A seabed instrument's float rests on a steel anchor and must lift off it after a year. Four titanium pegs under the float locate it sideways in holes in the anchor. This part lines one such hole.

Heights are from the top of the steel strip at the hole:
- The hole is 12 mm, through the crown of a strip 4 mm thick, which is rolled to an outside radius of 36 mm.
- The peg is 8 mm, with a 1 mm chamfer. It comes from above and ends 5.5 mm below the datum.
- A threaded rod ends 11 mm below the datum, on the same axis.
- The float's metal starts 1.5 mm above the datum and follows the strip's curve, at a radius of 37.5 mm. A liner there has a 13 mm hole.
- Side load: 180 N per peg.
- The peg must slide out freely, with at most 100 N of lift for the whole float.
- Titanium and steel must not touch in seawater.
- The part must not get lost, even if it works loose.
- 40 a year.

The bush has to insulate, slide and survive seawater, and acetal does all three. It is turned and parted off from bar, with a reamed bore.

The outside is 12.05 mm, a light press in the 12 mm hole. The bore is reamed to 8.1, and the press closes it by about 0.05, so the peg keeps about 0.05 of play and still slides. Between the chamfers the peg bears on 4.4 mm of length: 180 / (8 × 4.4) = 5 MPa, which is little for acetal.

The length of 10.5 mm keeps the bush captive. It stands from 10 below the datum to 0.5 above, 1 mm clear of the rod's end and, as the float's metal curves down at both sides, 0.5 mm clear of the float. If the press fit slackens, it has nowhere to go. A 0.6 chamfer at the top of the bore guides the peg in, and a 0.5 chamfer on the lower outside edge starts the press.

The model, in CadQuery:

```python
"""Peg bush, upright as fitted. z = 0 is its lower end, 10 mm below the top of the steel strip."""

import cadquery as cq

PEG_HOLE = 12
PEG_BUSH_BORE = 8.1
PEG_BUSH_L = 10.5


def make_peg_bush():
    return (
        cq.Workplane("XY")
        .circle(PEG_HOLE / 2 + 0.025)
        .circle(PEG_BUSH_BORE / 2)
        .extrude(PEG_BUSH_L)
        .faces("<Z")
        .edges(cq.selectors.RadiusNthSelector(-1))
        .chamfer(0.5)
        .faces(">Z")
        .edges(cq.selectors.RadiusNthSelector(0))
        .chamfer(0.6)
    )


result = make_peg_bush()
```
